Behind a servo motor's rear shield, a 60 mm long housing surrounds the encoder and carries two angled connectors. On the motor's axis, with z from the front end: both neighbours centre with 78 g7 spigots 1.8 mm high, and their O-rings press on the end faces between diameters 78.6 and 81.6. Four M4 screws enter each end by 6 mm at (±38, ±22.5), the front ones tightened to 2.5 kN, and a 4.5 mm locating pin stands 3 mm out of the front at (-22.5, -38). The connectors' 25 mm square bases sit 42.5 mm above the axis at z = 15 and 45, each with four M3 screws on a 20 mm square, 5.7 mm deep, and a 13.9 mm collar for its leads. The encoder is 50 mm across, and its support reaches 36 mm from the axis at the sides. One side needs an M4 earth screw with a cable lug. Keys for M6 screws pass along the corners, on a 100 mm circle. It must keep out hosed water; 10,000 are made yearly.

Nothing in the section has to change along the 60 mm, so an extruded 6063-T6 profile, sawn to length, gives the lobed outside, the bore and the connector pad in one step. It is painted, then both ends are faced and bored to 78 H7, 2.1 mm deep.

The inside is 77 mm across. A blind M3 hole needs over 7 mm, but the wall above the bore is only about 5 mm thick there. Two rails inside the bore add the missing metal, and a third backs the earth screw, so no screw hole opens into the sealed room.

Three of the four corners of the upper and lower lobes are hollow, outside the O-ring's track; the fourth stays solid for the locating pin. The threads for the end screws are 7.5 mm deep for 6 mm of screw. The earth screw gets a milled bare flat, 15 mm wide and open to the lobe's edge, so that the lug's cable can leave.

The model, in FreeCAD:

```python
"""Connector housing."""

import math
import FreeCAD as App
import Part
from FreeCAD import Vector

WIDTH = 85
HALF = WIDTH / 2
LOBE_HALF, LOBE_R = 26.7, 4
HOLLOW_AT, HOLLOW_R = 29.3, 6
TIE_X, TIE_Y = 38, 22.5
TIE_SPOTS = [(sx * TIE_X, sy * TIE_Y) for sx, sy in ((1, 1), (-1, 1), (-1, -1), (1, -1))]
M4_CLEAR = 4.5
HOUSING_L = 60
STOCK = 0.5  # on machined faces
LEAD_IN = 0.3
REGISTER_D = 78
REGISTER_DEEP = 2.1
POCKET = [(9, 40.6, 1.45), (25.4, 40.6, 2.2), (26.7, 32, 1.45), (19.3, 37.1, 15)]  # cores out a lobe's corner, outside the O-ring
REAR_DOWEL = (-TIE_Y, -TIE_X)
DOWEL_OUT = 3
DOWEL_L = 12
HOUSING_INSET, PAD_W = 0.4, 31
HOUSING_BORE = REGISTER_D - 2 * STOCK
CONNECTOR_AT = (15, 45)  # power, feedback
BASE_SCREWS, BASE_THREAD, LEAD_HOLE = 20, 6.5, 14
RAIL_R, RAILS = 3.4, [(-BASE_SCREWS / 2, 37), (BASE_SCREWS / 2, 37), (33.5, 20.5)]  # keep the holes for connectors and earth screw blind
TIE_THREAD, THREAD_MOUTH = 7.5, 0.4
EARTH_AT, EARTH_FACE, EARTH_THREAD = (21.5, 33), 41.7, 7.4
EARTH_FLAT_W, EARTH_FLAT_BELOW, EARTH_FLAT_R = 15, 10, 3.2


def lean(height, angle):
    """How far a drafted wall moves over that height."""
    return height * math.tan(math.radians(angle))


def polar(radius, angle):
    return Vector(radius * math.cos(angle), radius * math.sin(angle), 0)


def rounded(corners):
    """A face with an outline through (x, y, radius)."""
    points = [Vector(x, y, 0) for x, y, r in corners]
    arcs = []
    for i, (x, y, radius) in enumerate(corners):
        p = points[i]
        before = (points[i - 1] - p).normalize()
        after = (points[(i + 1) % len(points)] - p).normalize()
        half = before.getAngle(after) / 2
        inward = (before + after).normalize()
        reach = radius / math.tan(half)
        middle = p + inward * (radius / math.sin(half) - radius)
        arcs.append((p + before * reach, middle, p + after * reach))
    edges = []
    for i, arc in enumerate(arcs):
        edges.append(Part.LineSegment(arcs[i - 1][2], arc[0]).toShape())
        edges.append(Part.Arc(*arc).toShape())
    return Part.Face(Part.Wire(edges))


def revolved(corners):
    """Half a section through (r, z), revolved about z."""
    points = [Vector(r, 0, z) for r, z in corners]
    face = Part.Face(Part.makePolygon(points + points[:1]))
    return face.revolve(Vector(0, 0, 0), Vector(0, 0, 1), 360)


def placed(shape, point, out):
    """A copy with its origin at the point and its z axis along out."""
    turn = App.Rotation(Vector(0, 0, 1), Vector(*out))
    return shape.transformed(App.Placement(Vector(*point), turn).toMatrix())


def lobe_corners(inset, corner):
    """The corners of the body's outline, drawn in by inset."""
    slope = math.atan2(HOLLOW_AT - LOBE_HALF, HALF - HOLLOW_AT)
    side, hollow = LOBE_HALF - inset * (1 - math.sin(slope)) / math.cos(slope), HOLLOW_AT - inset / (math.cos(slope) + math.sin(slope))
    quarter = [(HALF - inset, side, corner - inset), (hollow, hollow, HOLLOW_R + inset), (side, HALF - inset, corner - inset)]
    return [(x * c - y * s, x * s + y * c, r) for c, s in ((1, 0), (0, 1), (-1, 0), (0, -1)) for x, y, r in quarter]


def pocket_outlines(dowel=None):
    """In the upright lobes; the corner with a dowel has none."""
    corners = [(sx, sy) for sx in (1, -1) for sy in (1, -1) if (sx * TIE_Y, sy * TIE_X) != dowel]
    return [rounded([(sx * x, sy * y, r) for x, y, r in POCKET]) for sx, sy in corners]


def drilled_depth(pitch, thread):
    return thread + 1.6 * pitch


def tapped(d, pitch, thread, mouth=0):
    """A blind tapped hole below z = 0: the thread, the run of the tap drill and its 140 degree point."""
    core, deep = (d - pitch) / 2, drilled_depth(pitch, thread)
    top = [(d / 2 + mouth, 0), (d / 2, -mouth)] if mouth else [(d / 2, 0)]
    return revolved([(0, 0)] + top + [(d / 2, -thread), (core, -thread), (core, -deep), (0, -deep - lean(core, 20))])


def drilled(d, deep):
    """A blind hole below z = 0, with a chamfered mouth and a 140 degree point."""
    return revolved([(0, 0), (d / 2 + LEAD_IN, 0), (d / 2, -LEAD_IN), (d / 2, -deep), (0, -deep - lean(d / 2, 20))])


def base_screw_spots():
    """Where the connectors' screws stand on the pad: across, and along the housing."""
    steps = (-BASE_SCREWS / 2, BASE_SCREWS / 2)
    return [(x, z + dz) for z in CONNECTOR_AT for x in steps for dz in steps]


def bore_outline():
    """The bore between the rails, with fillets at the rails' feet."""
    bore, foot = HOUSING_BORE / 2, 1.5
    rails = []
    for x, y in RAILS:
        out = math.hypot(x, y)
        spread = math.acos((out**2 + (bore - foot)**2 - (RAIL_R + foot)**2) / (2 * out * (bore - foot)))
        rails.append((math.atan2(y, x), out, spread))
    rails.sort()
    edges = []
    for i, (angle, out, spread) in enumerate(rails):
        rail = polar(out, angle)
        fillets, on_rails = [], []
        for a in (angle - spread, angle + spread):
            centre, on_bore = polar(bore - foot, a), polar(bore, a)
            on_rail = rail + (centre - rail) * (RAIL_R / (RAIL_R + foot))
            middle = centre + (on_bore + on_rail - centre * 2).normalize() * foot
            fillets.append(Part.Arc(on_bore, middle, on_rail).toShape())
            on_rails.append(on_rail)
        ridge = Part.Arc(on_rails[0], polar(out - RAIL_R, angle), on_rails[1]).toShape()
        # the bore's wall, on to the next rail
        next_angle, _, next_spread = rails[(i + 1) % len(rails)]
        start, end = angle + spread, next_angle - next_spread
        if end < start:
            end += 2 * math.pi
        wall = Part.Arc(polar(bore, start), polar(bore, (start + end) / 2), polar(bore, end)).toShape()
        edges += [fillets[0], ridge, fillets[1], wall]
    return Part.Face(Part.Wire(edges))


# the extruded profile
along = Vector(0, 0, HOUSING_L)
housing = rounded(lobe_corners(HOUSING_INSET, LOBE_R)).extrude(along)
pad = Part.makeBox(PAD_W, 3 * STOCK, HOUSING_L, Vector(-PAD_W / 2, HALF - 3 * STOCK, 0))
housing = housing.fuse(pad).removeSplitter()
housing = housing.cut(bore_outline().extrude(along))
for outline in pocket_outlines(dowel=REAR_DOWEL):
    housing = housing.cut(outline.extrude(along))

ends = ((0, (0, 0, -1)), (HOUSING_L, (0, 0, 1)))
register = revolved([(0, 0), (REGISTER_D / 2 + LEAD_IN, 0), (REGISTER_D / 2, -LEAD_IN), (REGISTER_D / 2, -REGISTER_DEEP), (0, -REGISTER_DEEP)])
for z, out in ends:
    housing = housing.cut(placed(register, (0, 0, z), out))

# M4 for the tie screws in front and for the cover behind
tie_hole = tapped(4, 0.7, TIE_THREAD, THREAD_MOUTH)
holes = [placed(tie_hole, (x, y, z), out) for x, y in TIE_SPOTS for z, out in ends]
holes.append(placed(drilled(M4_CLEAR, DOWEL_L - DOWEL_OUT), (*REAR_DOWEL, 0), (0, 0, -1)))

# the connectors' pad
holes += [placed(drilled(LEAD_HOLE, 12), (0, HALF, z), (0, 1, 0)) for z in CONNECTOR_AT]
holes += [placed(tapped(3, 0.5, BASE_THREAD), (x, HALF, z), (0, 1, 0)) for x, z in base_screw_spots()]
for hole in holes:
    housing = housing.cut(hole)

# bare flat for the outer earth screw and a cable lug, open to the lobe's edge
earth_y, earth_z = EARTH_AT
flat = Part.makeBox(2, 2 * EARTH_FLAT_BELOW, EARTH_FLAT_W, Vector(EARTH_FACE, earth_y - EARTH_FLAT_BELOW, earth_z - EARTH_FLAT_W / 2))
flat = flat.makeFillet(EARTH_FLAT_R, [e for e in flat.Edges if e.BoundBox.XLength > 1])
housing = housing.cut(flat)
housing = housing.cut(placed(tapped(4, 0.7, EARTH_THREAD), (EARTH_FACE, *EARTH_AT), (1, 0, 0)))

result = housing.removeSplitter()
Part.show(result)
```
